- Fixed base of a small turntable. It lies on a 25 mm table top and spans a 110 mm hole in it. Datum: swing axis; angles from +x.
- On top: a ball ring's outer race, 160 outside and 136 inside, located by M4 studs at (±64.1, ±37) that run down through the table. Tilt 2.5 N·m.
- Below: a standard servo, shaft up at (33, 0), ears 12 mm under the plate, ear holes at x = −1.85 and 47.65, y = ±5. Its 20 mm horn turns level with the plate. A gear on it meshes with one on the swing axis.
- Two end stops at radius 93, at 18° and 222°: 24 mm rubber buffers on M5 studs. Each takes 0.5 J over about 5 mm.
- Hose and leads, a bundle within 12 mm, pass at radius 45 and sweep from 59° to 239°.
- Room: a 230 mm circle. Dry room. One a year.

The race sits over solid table, outside the 110 mm hole, so the tilt goes straight into the top. The plate has to span the hole and hold the servo and stops; 2 mm aluminium sheet does that. For one piece, laser cutting needs no tool.

The outline is a 164 mm disc, 2 mm beyond the race all round. Two tapered lobes run out to the stops and end in a 12 mm radius, the size of the buffers. Each stop sees about 0.5 J / 5 mm = 100 N on average.

A 14 mm arc slot from 59° to 239° lets the bundle follow the swing. It leaves the bundle only 1 mm on each side, so hose and leads will rub on its edges and would chafe on sharp ones: these are rounded to 0.5 mm, above and below, with file and emery cloth after cutting. The horn gets a 21 mm hole.

Ring and servo must agree in position, because they set the gears' centres. Their holes and the stops' are therefore finished in one jig after cutting: 4.1 for the studs, 4.2 for pressed-in servo standoffs, 5 for the stop studs. Two standoffs stand only 5 mm from the horn's hole, so that hole is plugged while they are pressed.

The part in CadQuery (millimetres):

```python
"""Fixed plate."""

import math
import cadquery as cq

SHEET = 2  # flat aluminium
CLOSE = {3: 3.1, 4: 4.1, 5: 5.1}  # drilled holes in which the screws locate the piece
CLINCH_D = 4.2
MODULE = 2
SERVO_MID = -10.1  # middle of the case, from the output
SERVO_HOLES = [(SERVO_MID + x, y) for x in (-24.75, 24.75) for y in (-5, 5)]
HORN_D = 20
TABLE_HOLE = 110
BASE_D = 164
RING_OUTER_R = 74
RING_OUTER_ANGLES = (30, 150, 210, 330)
SWING = (-150, 30)  # the ends of the swing
PINION_TEETH = 14
WHEEL_TEETH = 19
PINION_X = MODULE * (PINION_TEETH + WHEEL_TEETH) / 2
GROMMET_R = TABLE_HOLE / 2 - 10
GROMMET_ANGLE = 209
SLOT_W = 14  # arc slot for hose and leads
SLOT_ROUND = 0.5  # on the slot's edges, above and below, where hose and leads rub
STOP_R = 93
STOP_D = 24
STOP_PIN_D = 5
STOP_LEAD = 12  # degrees from the end of the swing to a buffer's centre; the turntable's stop screw, at 180 degrees when the swing is 0, meets the buffer after 2


def polar(radius, angle, centre=(0, 0)):
    return (
        centre[0] + radius * math.cos(math.radians(angle)),
        centre[1] + radius * math.sin(math.radians(angle)),
    )


def bar(p, rp, q, rq):
    """Two circles and the straight flanks between them."""
    way = math.degrees(math.atan2(q[1] - p[1], q[0] - p[0]))
    open_by = math.degrees(math.acos((rp - rq) / math.dist(p, q)))
    return (
        cq.Workplane("XY")
        .moveTo(*polar(rp, way + open_by, p))
        .threePointArc(polar(rp, way + 180, p), polar(rp, way - open_by, p))
        .lineTo(*polar(rq, way - open_by, q))
        .threePointArc(polar(rq, way, q), polar(rq, way + open_by, q))
        .close()
        .extrude(SHEET)
    )


def arc_slot(radius, start, end, width):
    """Slot with round ends along an arc about the origin."""
    inner, outer = radius - width / 2, radius + width / 2
    middle = (start + end) / 2
    return (
        cq.Workplane("XY")
        .moveTo(*polar(outer, start))
        .threePointArc(polar(outer, middle), polar(outer, end))
        .threePointArc(polar(width / 2, end + 90, polar(radius, end)), polar(inner, end))
        .threePointArc(polar(inner, middle), polar(inner, start))
        .threePointArc(polar(width / 2, start - 90, polar(radius, start)), polar(outer, start))
        .close()
        .extrude(SHEET)
    )


RING_OUTER_HOLES = [polar(RING_OUTER_R, a) for a in RING_OUTER_ANGLES]
STOP_PINS = [polar(-STOP_R, SWING[0] - STOP_LEAD), polar(-STOP_R, SWING[1] + STOP_LEAD)]
SWING_POSTS = [(PINION_X + x, y) for x, y in SERVO_HOLES]

plate = cq.Workplane("XY").circle(BASE_D / 2).extrude(SHEET)
for at in STOP_PINS:
    plate = plate.union(bar((0, 0), STOP_D, at, STOP_D / 2))

# Corners between the stop lugs and the disc
plate = (
    plate.edges("|Z")
    .filter(
        lambda e: abs(e.Center().y) > 0.01
        and abs(math.hypot(e.Center().x, e.Center().y) - BASE_D / 2) < 0.01
    )
    .fillet(6)
)

plate = plate.cut(arc_slot(GROMMET_R, GROMMET_ANGLE + SWING[0], GROMMET_ANGLE + SWING[1], SLOT_W))
# The slot is the only opening so far
plate = (
    plate.faces("|Z")
    .edges()
    .filter(lambda e: math.hypot(e.startPoint().x, e.startPoint().y) < TABLE_HOLE / 2)
    .fillet(SLOT_ROUND)
)

for d, places in (
    (HORN_D + 1, [(PINION_X, 0)]),
    (CLOSE[4], RING_OUTER_HOLES),
    (CLINCH_D, SWING_POSTS),
    (STOP_PIN_D, STOP_PINS),
):
    plate = plate.cut(cq.Workplane("XY").pushPoints(places).circle(d / 2).extrude(SHEET))

result = plate
```
